Where each shaft of a shredder passes from the cutting chamber into the oil-filled gear room, a 100 x 130 x 12 mm lip seal with a dust lip needs a running surface that can be renewed; at two a machine, that is 240 a year. Measured from a shaft shoulder 95 mm across, whose corner has a 1.6 mm radius in an undercut 4 mm wide and 0.3 mm deep, the ground seat of 90.06 mm ends at 23.5 mm, the seal covers 1.5 to 13.5 mm, and a gear bears on the part at 27.5 mm; on its way to the seat the part passes over a hexagon turned to 88 mm across its corners. An M16 screw set to 100 Nm clamps gear and part against the shoulder with about 100 / (0.2 x 0.016) = 31 kN, and the shaft turns either way at up to 29.6 rpm, with plastic dust on one side and oil on the other.

A worn seal track should cost a ring and not a shaft. The ring is turned from C45 hollow bar, and its track is hardened and ground to 100 mm.

The 90 mm bore clears the hexagon and is 0.06 mm smaller than the seat. Warming the ring by 100 K opens it by 90 x 0.0000115 x 100 = 0.10 mm, enough to slip it on; it then shrinks tight.

At 27.5 mm long it stands 4 mm past the seat, so the gear bears on the ring and not on the shaft. The narrowest contact is at the shoulder, between 93 and 95 mm: 31,000 / 295 = 105 MPa.

A 1.5 mm chamfer in the bore clears the shoulder's corner. Outside, the ring stands 2.5 mm above the shoulder, which gives a puller its hold. A taper 4 mm long at the gear's end lets the seal lip slide on undamaged.

CAD program (OpenSCAD, mm):

```openscad
// Collar ring.

$fn = 192;

COLLAR_D = 100;
COLLAR_X = 322.5;
COLLAR_BORE = 90;
GEAR_X = 350;

bore = COLLAR_BORE / 2;
track = COLLAR_D / 2;
length = GEAR_X - COLLAR_X;

// (radius, z) outline, turned about Z
rotate_extrude()
    polygon([
        [bore + 1.5, 0],
        [track - 0.5, 0],
        [track, 0.5],
        [track, length - 4],
        [track - 2, length],
        [bore + 0.5, length],
        [bore, length - 0.5],
        [bore, 1.5]
    ]);
```
